A curtain opener hangs on two sprung wire hooks. This part holds the right one, slides with it inside the body, and gives the user something to push up from outside.

Datum: x from the body's middle, y from its base, z forward from the seam.
- Hook: 3 mm wire, shank upright at x = 26.5, z = 0. At y = 95.5 it turns rearward on a 4.5 mm radius into a straight foot, 6 mm long.
- Spring: a loop of 0.9 mm wire round (26, 88.5), just in front of z = 0, pulling down with 12 to 24 N.
- A cross-piece comes from the front on a 2.2 mm screw at the same point, with a 5.05 mm socket from z = 1.3 to 3.3. A flat on it at y = 92.55 lies against an underside of this part, just above the spring's loop, and keeps it from turning. Its 2 mm wide finger keeps the shank from coming forward, from y = 95.5 to 102.5 and back to z = 1.75.
- Body wall: x = 33 to 35, with a slot 4.1 mm wide from y = 73.6 to 103.5. Its ends must stop the slide 19 mm down and 5 mm up.
- A guide rib behind, 1.2 mm wide at x = 30.5, ends at z = -4.05.

A thumb may push with 80 N. Lint is about. 100,000 a year, tools without side cores.

Acetal slides on the body without grease and bears a steady spring load, so I mould carrier and tab in one piece.

The neck through the slot has little room. The slot is 29.9 mm long and the travel 24 mm, which leaves 5.9 mm of height; the thickness is 3.6 mm. With 80 N acting 6.7 mm out from the carrier's side, the stress is 80 × 6.7 ÷ 20.9 = 26 MPa. The bar at the tab's lower end, 1.4 mm thick and 10 mm wide, bears more: a thumb that presses evenly on the 6.1 mm underside puts 54 N on the bar's 4.1 mm overhang, which gives 54 × 2.05 ÷ 3.27 = 34 MPa. Acetal yields at about 65 MPa, so both hold.

The hook lies in an open bed with a curved saddle inside its bend, above the foot, and its foot is pressed into a 2.95 mm hole. The spring's horn stands 0.5 mm from the shank's line, so the pull hardly tips the carrier. The horn also takes the cross-piece's screw.

Outside, the tab bends down and back toward the wall, which gives the thumb a broad underside to push. A 1.2 mm shutter runs down behind the slot and keeps lint out below the neck. Thick places are cored from the front or rear, so the tool opens straight.

The model, in FreeCAD:

```python
"""Right carrier."""

import FreeCAD as App
import Part
from FreeCAD import Vector
import math

FRONT, REAR = 1, -1
DRAFT, RIB_DRAFT = 1, 0.6  # the small radii at the roots of ribs and bosses are left off
SHARP = 0.005  # radius at the root of an inner corner that the draft rounds toward the front
WALL = 2
TIGHT = 0.05  # of a press fit in plastic
LEAD = 0.3  # lead-in chamfers
HEIGHT, WIDTH = 148, 70
CASE_SCREWS = {"upper": (19.3, 106), "lower": (26, 11.5)}  # of the body; the spring hangs in line with the lower one
SCREW_PILOT = 1.8
HOOK_X = 26.5
WIRE = 3
HOOK_R = 4.5
FOOT_Y = 95.5
TAB_TIP, TAB_FACE, TAB_LEG, TAB_BAR, TAB_R = 42.2, 41.4, 2, 1.4, 0.4
TAB_TOP, TAB_ROOT, TAB_UNDER, TAB_BOTTOM = 101, 98.7, 92.4, 81.4
TAB_HALF, TAB_NECK, TAB_GAP = 5, 1.8, 0.3
TAB_NECK_Y = (TAB_UNDER + 0.2, TAB_ROOT - 0.2)
CARRIER_IN, CARRIER_OUT, CARRIER_HALF, CARRIER_WALL = 23.4, 32.7, 3.8, 1.4
CARRIER_TOP, CARRIER_BOTTOM, SHUTTER_BOTTOM, SHUTTER_T = 100.5, 92.6, 70, 1.2
FOOT_BOSS, FOOT_BOSS_END = 5.6, -9
HORN_Y, HORN_D, HORN_TIP, HORN_LUG_T = 88.5, 5, 3.3, 2.4  # takes the spring's upper loop and the cross-piece's screw
KEEPER_Y = (FOOT_Y, 102.5)
SPRING_X = CASE_SCREWS["lower"][0]


def tan(degrees):
    return math.tan(math.radians(degrees))


def outline(corners, radii, z, inset=0):
    """A closed wire at level z through counterclockwise corners, some of them rounded, moved inward by inset."""
    bends = []
    for i, (x, y) in enumerate(corners):
        corner = Vector(x, y, z)
        u = (corner - Vector(*corners[i - 1], z)).normalize()
        v = (Vector(*corners[(i + 1) % len(corners)], z) - corner).normalize()
        nu, nv = Vector(-u.y, u.x, 0), Vector(-v.y, v.x, 0)
        corner = corner + (nu + nv) * (inset / (1 + nu.dot(nv)))
        if (x, y) not in radii:
            bends.append((corner, None, corner))
            continue
        side = math.copysign(1, u.cross(v).z)  # 1 at an outer corner, -1 at an inner one
        r = radii[(x, y)] - side * inset
        reach = r * math.tan(u.getAngle(v) / 2)
        start, end = corner - u * reach, corner + v * reach
        centre = start + nu * (side * r)
        bends.append((start, centre + (corner - centre).normalize() * r, end))
    edges = []
    for i, (start, middle, end) in enumerate(bends):
        edges.append(Part.LineSegment(bends[i - 1][2], start).toShape())
        if middle is not None:
            edges.append(Part.Arc(start, middle, end).toShape())
    return Part.Wire(edges)


def drafted(corners, root, tip, draft=RIB_DRAFT, radii={}):
    """A flat outline, true at the level of its root, that narrows toward its tip."""
    inset = abs(tip - root) * tan(draft)
    return Part.makeLoft([outline(corners, radii, root), outline(corners, radii, tip, inset)], True, True)


def peg(x, y, d, root, tip, draft=RIB_DRAFT):
    """A round boss or hole of diameter d at the level of the tip, wider toward the root."""
    high = abs(tip - root)
    base, direction = Vector(x, y, root), Vector(0, 0, tip - root)
    if draft:
        return Part.makeCone(d / 2 + high * tan(draft), d / 2, high, base, direction)
    return Part.makeCylinder(d / 2, high, base, direction)


def hole(x, y, d, mouth, end, lead=0):
    """The cutter of a hole of diameter d, with a lead-in at the mouth."""
    cutter = peg(x, y, d, mouth, end, 0)
    if lead:
        cutter = cutter.fuse(peg(x, y, d - lead, mouth, mouth + math.copysign(1.5 * lead, end - mouth), 45))
    return cutter


def block(xs, ys, root, tip, draft=RIB_DRAFT):
    """A rib or pocket that spans xs and ys at the level of its tip, wider toward the root."""
    grown = abs(tip - root) * tan(draft)
    x1, x2 = xs[0] - grown, xs[1] + grown
    y1, y2 = ys[0] - grown, ys[1] + grown
    return drafted([(x1, y1), (x2, y1), (x2, y2), (x1, y2)], root, tip, draft)


def about(middle, width):
    return middle - width / 2, middle + width / 2


def make_tab():
    root, leg = WIDTH / 2 + TAB_GAP, TAB_FACE - TAB_LEG
    corners = [(root, TAB_BOTTOM), (TAB_FACE, TAB_BOTTOM), (TAB_FACE, TAB_UNDER + 2), (TAB_TIP, TAB_TOP), (root, TAB_ROOT), (root, TAB_UNDER),
               (leg, TAB_UNDER), (leg, TAB_BOTTOM + TAB_BAR), (root, TAB_BOTTOM + TAB_BAR)]
    radii = {(TAB_TIP, TAB_TOP): 1.2, (root, TAB_ROOT): 0.8, (leg, TAB_UNDER): 0.8, (TAB_FACE, TAB_BOTTOM): 0.8}
    front = drafted(corners, 0, FRONT * TAB_HALF, DRAFT, {**radii, (leg, TAB_BOTTOM + TAB_BAR): SHARP})
    rear = drafted(corners, 0, REAR * TAB_HALF, DRAFT, radii)
    tab = front.fuse(rear).removeSplitter()
    cheek_edges = [e for e in tab.Edges if abs(abs(e.CenterOfMass.z) - TAB_HALF) < 0.001]
    return tab.makeFillet(TAB_R, cheek_edges)


def carrier_pockets():
    """What the front of the carrier is hollowed by: the hook's bed, and a core beside it."""
    bed = block(about(HOOK_X, WIRE + 0.05), (FOOT_Y - WIRE / 2, KEEPER_Y[1] + 1), CARRIER_HALF + 1, -HOOK_R)
    saddle = Part.makeBox(2 * WIRE, HEIGHT, HEIGHT, Vector(HOOK_X - WIRE, FOOT_Y + WIRE / 2, -WIRE / 2 - HEIGHT))
    bend = Vector(HOOK_X, FOOT_Y + WIRE / 2, -WIRE / 2)
    saddle = saddle.makeFillet(HOOK_R - WIRE / 2, [e for e in saddle.Edges if (e.CenterOfMass - bend).Length < 0.001])
    core = block((HOOK_X + WIRE / 2 + CARRIER_WALL, CARRIER_OUT - CARRIER_WALL - 0.1), (CARRIER_BOTTOM + CARRIER_WALL, CARRIER_TOP - CARRIER_WALL), CARRIER_HALF + 1, -WIRE / 2)
    return [bed.cut(saddle), core]


def tab_core():
    return block((WIDTH / 2 + TAB_GAP + CARRIER_WALL, TAB_FACE - 1.6), (TAB_UNDER + CARRIER_WALL, TAB_ROOT - 1), -TAB_HALF - 1, TAB_HALF - WALL)


def make_right_carrier():
    body = [(CARRIER_IN, CARRIER_BOTTOM), (CARRIER_OUT - SHUTTER_T, CARRIER_BOTTOM), (CARRIER_OUT - SHUTTER_T, SHUTTER_BOTTOM),
            (CARRIER_OUT, SHUTTER_BOTTOM), (CARRIER_OUT, CARRIER_TOP), (CARRIER_IN, CARRIER_TOP)]
    front = drafted(body, 0, FRONT * CARRIER_HALF, DRAFT, {(CARRIER_OUT - SHUTTER_T, CARRIER_BOTTOM): SHARP})
    rear = drafted(body, 0, REAR * CARRIER_HALF, DRAFT)
    horn = peg(SPRING_X, HORN_Y, HORN_D - 0.1, 0, HORN_TIP)
    horn = horn.makeChamfer(LEAD, [e for e in horn.Edges if abs(e.CenterOfMass.z - HORN_TIP) < 0.001])
    carrier = front
    for piece in (
        rear,
        make_tab(),
        block((CARRIER_OUT - 0.5, WIDTH / 2 + TAB_GAP + 0.5), TAB_NECK_Y, -TAB_NECK, TAB_NECK, 0),
        block(about(HOOK_X, FOOT_BOSS), (CARRIER_BOTTOM + 0.2, FOOT_Y + FOOT_BOSS / 2), -WIRE / 2, FOOT_BOSS_END),
        block(about(HOOK_X, WIRE), KEEPER_Y, -WIRE / 2, LEAD - CARRIER_HALF),
        block((CARRIER_IN, CARRIER_OUT - SHUTTER_T / 2), (HORN_Y - HORN_D / 2 - 0.4, CARRIER_BOTTOM + 1), 0, -HORN_LUG_T, DRAFT),
        horn,
    ):
        carrier = carrier.fuse(piece)
    carrier = carrier.removeSplitter()
    for pocket in carrier_pockets() + [tab_core()]:
        carrier = carrier.cut(pocket)
    carrier = carrier.cut(hole(HOOK_X, FOOT_Y, WIRE - TIGHT, -HOOK_R, FOOT_BOSS_END))
    carrier = carrier.cut(hole(SPRING_X, HORN_Y, SCREW_PILOT, HORN_TIP, -HORN_LUG_T, lead=LEAD))
    return carrier.removeSplitter()


result = make_right_carrier()
Part.show(result)
```
